- One of four plates that hang a 50 mm square beam under the base of a glass lifter. Datum: the axis of the M8 bolt that passes through beam and plate.
- The base's underside lies 40 mm above the bolt. It is aluminium, and the joint is never undone. A slot there, 27 x 8.2 mm with round ends and 3.3 mm deep, places the plate.
- The beam lies against the inner face, its underside 25 mm below the bolt. It is pushed up between two facing plates with as little as 0.2 mm to spare on each side.
- Worst load at the bolt: 840 N downward and 215 N square to the plate's face.
- Used outdoors, in damp and dust.
- 800 a year.

The sideways force decides the thickness. At 8 mm thick and 38 mm wide the root has a section modulus of 405 mm³, so 215 N x 40 mm gives 21 MPa. Beside a weld 6061-T6 keeps about 115 MPa. The downward pull is minor: 840 N over the 232 mm² left beside the bolt hole is 4 MPa.

The outline is laser-cut from plate. A tenon 20 mm wide and 3 mm high drops into the base's slot; at that width its square corners clear the slot's round ends. It holds the lug in place for welding.

The bolt hole is 9 mm. The plate ends 22 mm below it, so it stays above the beam's underside. A 1 mm chamfer on the inner lower edge leads the beam in, since the play can be as little as 0.2 mm a side.

The model, in CadQuery:

```python
"""Base lug. Lies on its inner face, with its bolt at the origin."""

import cadquery as cq

CLEAR = {3: 3.4, 4: 4.5, 5: 5.5, 6: 6.6, 8: 9, 12: 13}  # clearance holes
TENON_W = 20
TENON_H = 3
FORK_LEAD = 1
BEAM_Z = 137
BASE_Z = 177
LUG_W = 38
LUG_H = 62
LUG_T = 8


def lead_in(edge, inward):
    """Section of the chamfer on a fork's plate that lies on its inner face, along the edge at this y."""
    return cq.Workplane("YZ").polyline([(edge, 0), (edge + inward * FORK_LEAD, 0), (edge, FORK_LEAD)]).close()


LUG_TOP, LUG_LOW = BASE_Z - BEAM_Z, BASE_Z - BEAM_Z - LUG_H

tenon = (
    cq.Workplane("XY", origin=(0, LUG_TOP, 0))
    .box(TENON_W, TENON_H, LUG_T, centered=(True, False, False))
)

lug = (
    cq.Workplane("XY")
    .moveTo(0, (LUG_TOP + LUG_LOW) / 2)
    .rect(LUG_W, LUG_H)
    .moveTo(0, 0)
    .circle(CLEAR[8] / 2)
    .extrude(LUG_T)
    .edges("|Z and <Y")
    .fillet(3)
    .union(tenon)
    .cut(lead_in(LUG_LOW, 1).extrude(LUG_W, both=True))
)

result = lug
```
